This part closes the top of a quadcopter's frame, 150 a year. From the centre line (x) and a datum across the fuselage (y, rearward), it joins these: two rear arm roots, each by four M4 bolts on a 22 × 31 mm pattern centred at x = ±82, y = 130.5 and turned 30°; braces below by M3 screws at x = ±70, y = -74, 86 and 154, where the first and last also hold the battery's latch bridges; two M3 posts at x = ±24, y = -159; and a computer on four M3 points, 82 × 54 mm about y = -114. A battery tray 106 × 206 mm must lift out through it, centred at y = 40. Leads pass down at y = -70, within x = ±26, and one more at x = 13, y = -154. Each rear rotor pulls up with 90 N, 349 mm from its root's centre. The canopy leaves 216 mm of width, and y from -190 to 175.

Everything that meets this plate does so on a flat face, so it is a laser-cut sheet with no bends. I take 2 mm 6061-T6: the computer's standoffs clinch into 4.2 mm holes, and this alloy is soft enough for that.

The battery opening decides the shape. It is 108 × 208 mm, 1 mm clear all round, and leaves two side rails, 21 mm wide, out to x = ±75. The braces and latch bridges are screwed on in line with them, so the pull of the battery's latches goes straight into the braces and doesn't bend the sheet. The rear rotors' lift does load it: it bends each root with 90 N × 349 mm = 31 N m, and this plate and the deck under the root, 59 mm apart, take that as 530 N in their planes. At the rear the outline swells to x = ±105 round the arm bolts, and a 15 mm strip closes the frame behind the battery. The two roots press on this strip with 530 N × cos 30° = 460 N, or 15 MPa. Their push passes 24 mm from its ends at the braces, so it also bends the strip in its plane, with 13 N m or 170 MPa if the rails took no share. That makes 185 MPa at most, and the alloy yields at 240. Brace and bridge grip the strip's ends, 140 mm apart, so it would buckle only at about 1400 N.

In front, a 68 × 58 mm window lies under the computer. A second one, 62 × 18 mm, runs into the battery opening and lets the computer's leads down. The single lead in front has an 8 mm hole for a grommet, as a bare 2 mm edge would cut it.

The part in build123d (millimetres):

```python
"""Upper deck."""

import math
from build123d import *

SIDES = (1, -1)
CLEAR = {2: 2.4, 2.5: 2.9, 3: 3.4, 4: 4.5}
CLINCH = {3: (4.2, 6.3, 1.5), 4: (5.4, 7.9, 2)}  # self-clinching nuts: hole, body, height
SWEEP = 30
ARM_L = 280  # from the fold to the rotor
FRONT_MOTOR = (349, -315)
REAR_MOTOR = (384, 305)
PLATE_T = 2  # the decks are 6061-T6, HRB 60, soft enough for their self-clinching nuts
LOWER_Z = 295
ROOT_SQ = 42
RISER_H = 15
MID_Z = LOWER_Z + PLATE_T + ROOT_SQ
UPPER_Z = MID_Z + PLATE_T + RISER_H + ROOT_SQ
UPPER_OUTLINE = [(32, -166, 8), (47, -146, 8), (47, -100, 20), (75, -81, 5), (75, 80, 30), (105, 116, 8), (105, 128, 8), (88, 159, 8)]
UPPER_WINDOWS, UPPER_WAY = [(0, -112, 68, 58), (0, -66, 62, 18)], (13, -154)  # the flight controller's lead rises to the computer through a grommet
UPPER_POST = (24, -159)
UPPER_SPAN = 160
TAIL_SPAN = 140  # a cross between the rear forks; the bridges and the two upper braces stand as far apart
LOOP_HOLE = 8
FRONT_REACH, REAR_REACH = 55, 69  # from the middle of the four bolts to the hinge pin
ROOT_BOLTS = (22, 31)
PACK_W = 104
PACK_L = 204
PACK_Y = 40
PACK_R = 8
LID_LEDGE_Z = 457
LATCH_GAP = 12
COMPUTER_Y = -114
COMPUTER_HOLES = (82, 54)


def outline(points, plane=Plane.XY):
    """A sketch through corners (x, y) or (x, y, radius)."""
    spots, corners = [Vector(*p[:2]) for p in points], []
    for k, point in enumerate(points):
        here = spots[k]
        back, on = (spots[k - 1] - here).normalized(), (spots[(k + 1) % len(spots)] - here).normalized()
        half, r = math.radians(back.get_angle(on)) / 2, point[2] if len(point) > 2 else 0
        corners.append((here + back * r / math.tan(half), here + (back + on).normalized() * r * (1 / math.sin(half) - 1), here + on * r / math.tan(half)) if r else (here,))
    with BuildSketch(plane) as sketch:
        with BuildLine():
            for before, corner in zip(corners[-1:] + corners, corners):
                if (corner[0] - before[-1]).length > 1e-6:
                    Line(before[-1], corner[0])
                if len(corner) == 3:
                    ThreePointArc(*corner)
        make_face()
    return sketch.sketch


def both_sides(half):
    """An outline from its +x half."""
    return [*half, *((-p[0], *p[1:]) for p in reversed(half))]


def grid(pitch, centre=(0, 0)):
    """The corners of a hole pattern."""
    return [(centre[0] + i * pitch[0] / 2, centre[1] + j * pitch[1] / 2) for i in SIDES for j in SIDES]


def paired(points):
    """Points and their mirror images across x = 0."""
    return [(side * p[0], *p[1:]) for p in points for side in SIDES[:2 if p[0] else 1]]


def facing(point, way):
    """A place whose z points that way."""
    return Plane(point, z_dir=way).location


ARM_SIDE = (1, -1, 1, -1)  # arms 1 and 2 are in front, 3 and 4 behind


def root_place(k):
    """The middle of an arm's four root bolts, with x along the arm."""
    (x, y), sweep, run, z = ((FRONT_MOTOR, -SWEEP, ARM_L + FRONT_REACH, MID_Z), (REAR_MOTOR, SWEEP, ARM_L + REAR_REACH, UPPER_Z))[k // 2]
    return Pos(ARM_SIDE[k] * x, y, z - ROOT_SQ / 2) * Rot(0, 0, sweep if ARM_SIDE[k] > 0 else 180 - sweep) * Pos(-run, 0, 0)


ROOTS = [root_place(k) for k in range(4)]
ROOT_HOLES = [tuple((place * Pos(*p)).position)[:2] for place in ROOTS for p in grid(ROOT_BOLTS)]
PACK = Pos(0, PACK_Y, 0)
LATCHES = [PACK * Rot(0, 0, turn) * Pos(0, -PACK_L / 2 - LATCH_GAP, LID_LEDGE_Z) for turn in (0, 180)]
BRIDGES_Y = [place.position.Y for place in LATCHES]


def brace_feet(span, height):
    """Where the screws enter a cross brace, each with z pointing out of it."""
    return [facing((side * span / 2, end * height / 2, 0), (0, end, 0)) for side in SIDES for end in SIDES]


def feet(braces, spots, end):
    """Where those braces meet the deck above them (end 1) or below (-1)."""
    return [tuple((brace * spot).position)[:2] for brace in braces for spot in spots if spot.position.Y * end > 0]


def vee_feet(span, height):
    """Two above and one below, in the middle."""
    return [*brace_feet(span, height)[::2], facing((0, -height / 2, 0), (0, -1, 0))]


UPPER_BAY = ROOT_SQ + RISER_H
UPPER_VEE = [*vee_feet(UPPER_SPAN, UPPER_BAY), brace_feet(UPPER_SPAN, UPPER_BAY)[-1]]
UPPER_BAY_Z = UPPER_Z - UPPER_BAY / 2
UPPER_BRACES = [Pos(side * TAIL_SPAN / 2, BRIDGES_Y[0] + UPPER_SPAN / 2, UPPER_BAY_Z) * Plane.YZ.location for side in SIDES]
BRIDGE_HOLES = paired([(TAIL_SPAN / 2, y) for y in BRIDGES_Y])  # each foot of a bridge is screwed through the deck into a brace
UPPER_HEADS = feet(UPPER_BRACES, UPPER_VEE[:1], 1)
shape = both_sides(UPPER_OUTLINE)
windows = [*UPPER_WINDOWS, (0, PACK_Y, PACK_W + 4, PACK_L + 4)]  # the tray lifts out through the largest window
holes = {
        CLINCH[3][0]: grid(COMPUTER_HOLES, (0, COMPUTER_Y)),
        CLEAR[4]: ROOT_HOLES[8:],
        LOOP_HOLE: [UPPER_WAY],
        CLEAR[3]: paired([UPPER_POST]) + UPPER_HEADS + BRIDGE_HOLES}

with BuildPart() as plate:
    extrude(outline(shape), amount=PLATE_T, dir=(0, 0, 1))
    with BuildSketch():
        for x, y, width, length in windows:
            with Locations((x, y)):
                RectangleRounded(width, length, min(width / 2 - 1, length / 2 - 1, PACK_R))
        for d, places in holes.items():
            with Locations(*places):
                Circle(d / 2)
    extrude(amount=PLATE_T, mode=Mode.SUBTRACT)

result = plate.part
```
